To throw off its tips, a pipette has a thumb button at the top of the handle and a sliding sleeve at the bottom. This part carries the push between them. Heights are from the floor of the sleeve's bore, and all bores will be made to suit the part's diameter.
- Sleeve: blind bore from 0 to 7 mm; the joint must not slip.
- Fixed guides at 14.5 to 17 mm and 58 to 61 mm.
- Return spring round the part above the upper guide, 4.5 mm inside.
- Button: bore from 85 mm to its closed end at 92 mm. A barb at 88.3 to 90 mm, square on top and reaching 0.35 mm in, must hold the button, yet let it be pulled off.
- The part goes in from above, through both guides.
- Stroke 14.5 mm. A hard thumb gives 45 N, up to 7.5 mm in front of the axis.
- Indoor use, near ethanol wipes; 6,000 a year.

The thumb presses off the axis, so bending sets the diameter. 45 N at 7.5 mm is 338 N mm, and a 3.5 mm rod has a section modulus of 4.2 mm³. That gives 80 N/mm², at most 157 in the groove, against a yield of about 200 for soft 304 stainless. At 2.5 mm it would be 220. The 3.5 mm rod also leaves 0.5 mm all round inside the spring.

It is a plain length of drawn wire, 92 mm long, because it has to pass both guides from above. Wire already has the right size and surface to slide, so it is only cut, pointed on a header and rolled. Both ends have 0.3 mm chamfers.

The lower end is knurled for a press fit in the sleeve. Near the top, a groove 1.7 mm wide at its root and 2.8 mm across takes the button's barb. It runs all round, so the rod can go in at any angle. Its upper side slopes at 45°, from 2.8 mm across at 90 mm to 3.5 mm at 90.35 mm. The barb holds until a firm pull makes it ride up the slope and spring back by 0.35 mm. A square side would lock against the barb's square top, and the button couldn't be pulled off without damage to the barb.

The part in OpenSCAD (millimetres):

```openscad
// Ejector rod, grooved for the button's barb. The knurl on its lower end, for the press fit in the sleeve, is not drawn.

$fn = 96;

ROD_D = 3.5;
ROD_L = 92;
GROOVE_D = 2.8;
GROOVE_Z = [88.3, 90];
CHAMFER = 0.3;

low = GROOVE_Z[0];
high = GROOVE_Z[1];

// A profile of [radius, z] revolved about Z.
module turned(profile) {
    rotate_extrude() polygon(profile);
}

difference() {
    turned([
        [0, 0],
        [ROD_D / 2 - CHAMFER, 0],
        [ROD_D / 2, CHAMFER],
        [ROD_D / 2, ROD_L - CHAMFER],
        [ROD_D / 2 - CHAMFER, ROD_L],
        [0, ROD_L]
    ]);
    // The groove's upper side slopes at 45 degrees, so that a pull on the button lifts the barb out.
    turned([[GROOVE_D / 2, low], [ROD_D, low], [ROD_D, high + ROD_D - GROOVE_D / 2], [GROOVE_D / 2, high]]);
}
```
